A servo motor turns a robot's forearm roll through this pinion, which sits on the motor's 28 mm keyed shaft and drives a 78-tooth wheel of module 2.5 and 20° pressure angle, 130 mm away. From the motor's flange, the shaft's shoulder is at 5 mm and its end at 58, with an 8 mm key and an M10 thread in the end for a screw and a 40 × 5 mm washer, while the wheel's teeth lie at 98 to 118. Torque peaks at 25 N m and speed at 3,500 rpm, in grease; motor and pinion must leave together through a 114.3 mm bore, and 300 are needed a year.

The wheel lies 40 mm beyond the end of the shaft, so the pinion becomes a sleeve that carries its teeth out to it. The centre distance gives 26 teeth, 70 mm across the tips, which pass the 114.3 mm bore easily.

The 28 mm bore ends at 62 mm, 4 mm past the shaft, so the washer clamps the pinion against the shaft's shoulder and not against the shaft's end. From there a 42 mm bore runs out to the front; it admits the washer and the screw. Under the teeth 8 mm of steel remains. The sleeve is 56 mm outside, below the root circle, so the hob runs clear.

Tooth force is 25 / 0.0325 = 770 N, light for a sleeve of this size. I turn it from heat-treated 42CrMo4, hob the teeth and broach the keyway. The teeth are induction hardened and superfinished, and the bore is ground.

CAD program (FreeCAD, mm):

```python
"""Axis 4 pinion."""

import math
import FreeCAD as App
import Part
from FreeCAD import Vector

ROTOR_SHOULDER = 5
SHAFT, KEY, KEY_TOP = 28, 8, 17
MODULE, BACKLASH, GEAR_FACE = 2.5, 0.1, 20   # backlash: off each tooth
WRIST_MOTOR_X = -500
TEETH, TEETH_REAR = 26, -402
PINION_SEAT, PINION_HUB = 62, 56


def half_tooth(teeth, module, backlash, r):
    """Half the angle that a 20 degree involute tooth covers at a radius."""
    pitch = module * teeth / 2
    angle = math.acos(min(pitch * math.cos(math.radians(20)) / r, 1))
    return math.degrees((math.pi * module - 2 * backlash) / (4 * pitch) + math.tan(math.radians(20)) - math.radians(20) - math.tan(angle) + angle)


def gear_rim(teeth, z, face, module=MODULE, backlash=BACKLASH):
    """The toothed rim of a spur gear; a tooth stands on +X."""
    pitch = module * teeth / 2
    base, root, tip = pitch * math.cos(math.radians(20)), pitch - 1.25 * module, pitch + module

    def point(r, angle):
        return Vector(r * math.cos(math.radians(angle)), r * math.sin(math.radians(angle)), z)

    low = root + 0.1 * module
    start, step, edges = max(base, low), 360 / teeth, []
    middle, foot = (start + tip) / 2, half_tooth(teeth, module, backlash, start)
    for k in range(teeth):
        a = k * step
        rise, fall = [[point(r, a + side * half_tooth(teeth, module, backlash, r)) for r in (start, middle, tip)] for side in (-1, 1)]
        if start > low:
            edges.append(Part.makeLine(point(low, a - foot), rise[0]))
        edges.append(Part.Arc(*rise).toShape())
        edges.append(Part.makeLine(rise[2], fall[2]))
        edges.append(Part.Arc(*fall[::-1]).toShape())
        if start > low:
            edges.append(Part.makeLine(fall[0], point(low, a + foot)))
        edges.append(Part.Arc(point(low, a + foot), point(root, a + step / 2), point(low, a + step - foot)).toShape())
    rim = Part.Face(Part.Wire(edges)).extrude(Vector(0, 0, face))
    return rim.cut(Part.makeCylinder(root - 2, face + 2, Vector(0, 0, z - 1)))


z = TEETH_REAR - WRIST_MOTOR_X
top = z + GEAR_FACE
inside, hub = SHAFT / 2, PINION_HUB / 2

# From the motor's flange; the end screw's washer bears at PINION_SEAT.
profile = [
    (inside, ROTOR_SHOULDER + 0.5),
    (inside + 0.5, ROTOR_SHOULDER),
    (hub - 1, ROTOR_SHOULDER),
    (hub, ROTOR_SHOULDER + 1),
    (hub, top),
    (21.5, top),
    (21, top - 0.5),
    (21, PINION_SEAT),
    (inside, PINION_SEAT),
]
points = [Vector(r, 0, h) for r, h in profile]
blank = Part.Face(Part.makePolygon(points + points[:1])).revolve(Vector(0, 0, 0), Vector(0, 0, 1), 360)

keyway = Part.makeBox(KEY_TOP + 0.3, KEY, PINION_SEAT - ROTOR_SHOULDER, Vector(0, -KEY / 2, ROTOR_SHOULDER))

result = blank.cut(keyway).fuse(gear_rim(TEETH, z, GEAR_FACE)).removeSplitter()
Part.show(result)
```
